Design the beam that carries one rotor of a folding drone. Datum: centre of its inner end; x outward, z up.

- It butts on a 36 x 15 mm face at x = 0 and folds 90° down on a 3 mm pin at z = -4. The fixed part leaves a gap 22.8 wide and 3.9 in radius round the pin. On both sides of the gap its own knuckles, 3.5 in radius, stand out past x = 0, as far as y = ±18. Below the pin its face is set back to x = -3.5, which lets the arm's underside swing in and stops it at 90°.
- A latch hooks an 11 mm stud at x = 9, 3 high above z = 7.5.
- Aluminium sheets 0.8 thick, 29 wide narrowing to 21, stiffen top and underside from x = 28 to 168, 12.4 over both.
- A blade rest turns on an M3 screw at x = 55, z = 9.7, between cheeks 8.6 apart.
- At x = 215, four rubber dampers at radius 26.5, 45° off the arm's line, have 7 mm necks, 8 long. A 41 mm controller's tall parts stand up between them.
- Three wires, up to 3 mm thick, run inside. They enter from two slots in the fixed part, 8 x 5.2 mm at y = ±8, z = 2.4.

Thrust is 25 N at x = 215. Thirty a year.

A wire tunnel, a hinge and a damper ring in one light piece suit powder printing in PA12, and thirty a year is too few for a mould. Nylon alone would bend about 12 mm at the rotor, so the aluminium sheets carry the bending. They are bonded in 0.8 mm recesses, and the nylon keeps them apart. Six triangular openings between x = 65 and 167 leave a truss there and save mass.

The beam tapers from 36 x 15 mm to 24 x 8 mm at the neck. A ring 63 mm outside and 8 mm thick fits the dampers' necks, with 2 mm of nylon round each hole. Its 45 mm bore clears the controller.

The knuckle is 22 mm wide and reamed to 3.05 mm, so it turns freely on the pin. Stud and hinge lug are printed on, which saves joints.

The part in build123d (millimetres):

```python
"""Arm. Nylon truss between two bonded skins. The wires run inside it, from the fold to the motor's ring."""

import math
from build123d import *

CLEAR = {2: 2.2, 2.5: 2.7, 3: 3.2}
FOLD_W = 36
FOLD_H = 15
FOLD_PIN_Z = -4
KNUCKLE_R = 3.5
KNUCKLE_W = 22
FOLD_PLAY = 0.4
FOLD_BORE = 3.05
EDGE_R = 1.5
WIRE_SLOT = (8, 5.2)
WIRE_SLOT_AT = (8, 2.4)
WIRE_FLARE = 0.8
ARM_T, SKIN_T = 12.4, 0.8
ARM_ROWS = [(0, FOLD_W, FOLD_H), (16, 35, FOLD_H), (26, 34, ARM_T), (170, 25, ARM_T), (188, 24, 8)]  # x, width, height
TUNNEL_ROWS = [(14, 25, 10), (26, 25, 7), (170, 16, 7), (186, 15, 4.4), (196, 15, 4.4)]
SKIN_FROM, SKIN_TO, SKIN_W = 28, 168, (29, 21)
TRUSS_FROM, TRUSS_PITCH, TRUSS_BAYS = 76, 16, 6
MOTOR_X, RING_D, RING_BORE, RING_T = 215, 63, 45, 8
LATCH_X = -12
LATCH_REACH = 21
LATCH_T = 3
STUD_D = 11
HOLDER_X = 55
HOLDER_T = 7
HOLDER_Z, LUG_W = ARM_T / 2 + HOLDER_T / 2, 8
DAMPER_R = 26.5
DAMPER_NECK = 7
TAB_PLAY = 0.4
UP = (Align.CENTER, Align.CENTER, Align.MIN)
CUT = Mode.SUBTRACT


def polar(r, angle, centre=(0, 0)):
    return centre[0] + r * math.cos(math.radians(angle)), centre[1] + r * math.sin(math.radians(angle))


def ring_of(r, count, start=0):
    return [polar(r, start + 360 * k / count) for k in range(count)]


DAMPERS = ring_of(DAMPER_R, 4, 45)


def rod(d, start, end, mode=Mode.ADD):
    """A round boss or hole from one point to another."""
    span = Vector(end) - Vector(start)
    with Locations(Plane(start, z_dir=span)):
        Cylinder(d / 2, span.length, align=UP, mode=mode)


def discs(d, z0, z1, places=((0, 0),), mode=Mode.ADD):
    """Upright bosses or holes."""
    with Locations(*[(x, y, z0) for x, y in places]):
        Cylinder(d / 2, z1 - z0, align=UP, mode=mode)


def slab(xs, ys, zs, mode=Mode.ADD):
    """A pad or pocket between limits."""
    with Locations((sum(xs) / 2, sum(ys) / 2, sum(zs) / 2)):
        Box(abs(xs[1] - xs[0]), abs(ys[1] - ys[0]), abs(zs[1] - zs[0]), mode=mode)


def beam(rows, radius, mode=Mode.ADD):
    """A ruled loft through rounded rectangles: (place, width, height)."""
    sections = []
    for place, w, h in rows:
        with BuildSketch(Plane(place * Plane.YZ.location), mode=Mode.PRIVATE) as section:
            RectangleRounded(w, h, radius)
        sections.append(section.sketch.face())
    loft(sections, ruled=True, mode=mode)


def wire_slots(fold, end):
    """Two ways for the wires, from flared mouths in the butt face to x = end. Their floors run out on the round knuckle."""
    (w, h), (y, z) = WIRE_SLOT, WIRE_SLOT_AT
    for s in (-1, 1):
        mouth = (fold * Pos(0, s * y, z + WIRE_FLARE / 2), w + 2 * WIRE_FLARE, h + WIRE_FLARE)
        beam([mouth] + [(fold * Pos(x, s * y, z), w, h) for x in (end / 4, end)], EDGE_R, CUT)


def skin_outline():
    with BuildSketch(mode=Mode.PRIVATE) as outline:
        Polygon((SKIN_FROM, -SKIN_W[0] / 2), (SKIN_TO, -SKIN_W[1] / 2), (SKIN_TO, SKIN_W[1] / 2), (SKIN_FROM, SKIN_W[0] / 2), align=None)
        fillet(outline.vertices(), 3)
        with Locations((HOLDER_X, 0)):
            RectangleRounded(HOLDER_T + 3, LUG_W + 3, 2, mode=CUT)
    return outline.sketch


with BuildPart() as arm:
    beam([(Pos(x, 0, 0), w, h) for x, w, h in ARM_ROWS], EDGE_R)
    with BuildSketch(Plane.XY.offset(-RING_T / 2)):
        with Locations((MOTOR_X, 0)):
            Circle(RING_D / 2)
            Circle(RING_BORE / 2, mode=CUT)
            with Locations(*DAMPERS):
                Circle(DAMPER_NECK / 2 + 2)
                Circle(DAMPER_NECK / 2, mode=CUT)
    extrude(amount=RING_T)
    beam([(Pos(x, 0, 0), w, h) for x, w, h in TUNNEL_ROWS], EDGE_R, CUT)
    with BuildSketch():  # bays of the truss
        for k in range(TRUSS_BAYS):
            x, y = TRUSS_FROM + k * TRUSS_PITCH, 7 * (-1) ** k
            Polygon(*[(x - 11, -y), (x + 11, -y), (x, y)][:: (-1) ** k], align=None)
    extrude(amount=ARM_T, both=True, mode=CUT)
    for z in (-ARM_T / 2, ARM_T / 2 - SKIN_T):
        with BuildSketch(Plane.XY.offset(z)):
            offset(skin_outline(), TAB_PLAY)
        extrude(amount=SKIN_T, mode=CUT)
    with Locations((0, 0, FOLD_PIN_Z)):
        Cylinder(KNUCKLE_R + FOLD_PLAY, 2 * FOLD_W, rotation=(90, 0, 0), mode=CUT)
        slab((0, KNUCKLE_R + 1), (-KNUCKLE_W / 2, KNUCKLE_W / 2), (-KNUCKLE_R, KNUCKLE_R + FOLD_PLAY))
        Cylinder(KNUCKLE_R, KNUCKLE_W, rotation=(90, 0, 0))
        Cylinder(FOLD_BORE / 2, FOLD_W, rotation=(90, 0, 0), mode=CUT)
    wire_slots(Pos(0, 0, 0), TUNNEL_ROWS[0][0] + 2)
    discs(STUD_D, FOLD_H / 2, FOLD_H / 2 + LATCH_T, [(LATCH_X + LATCH_REACH, 0)])
    slab((HOLDER_X - HOLDER_T / 2, HOLDER_X + HOLDER_T / 2), (-LUG_W / 2, LUG_W / 2), (ARM_T / 2, HOLDER_Z))
    rod(HOLDER_T, (HOLDER_X, -LUG_W / 2, HOLDER_Z), (HOLDER_X, LUG_W / 2, HOLDER_Z))
    rod(CLEAR[3], (HOLDER_X, -LUG_W, HOLDER_Z), (HOLDER_X, LUG_W, HOLDER_Z), CUT)

result = arm.part
```
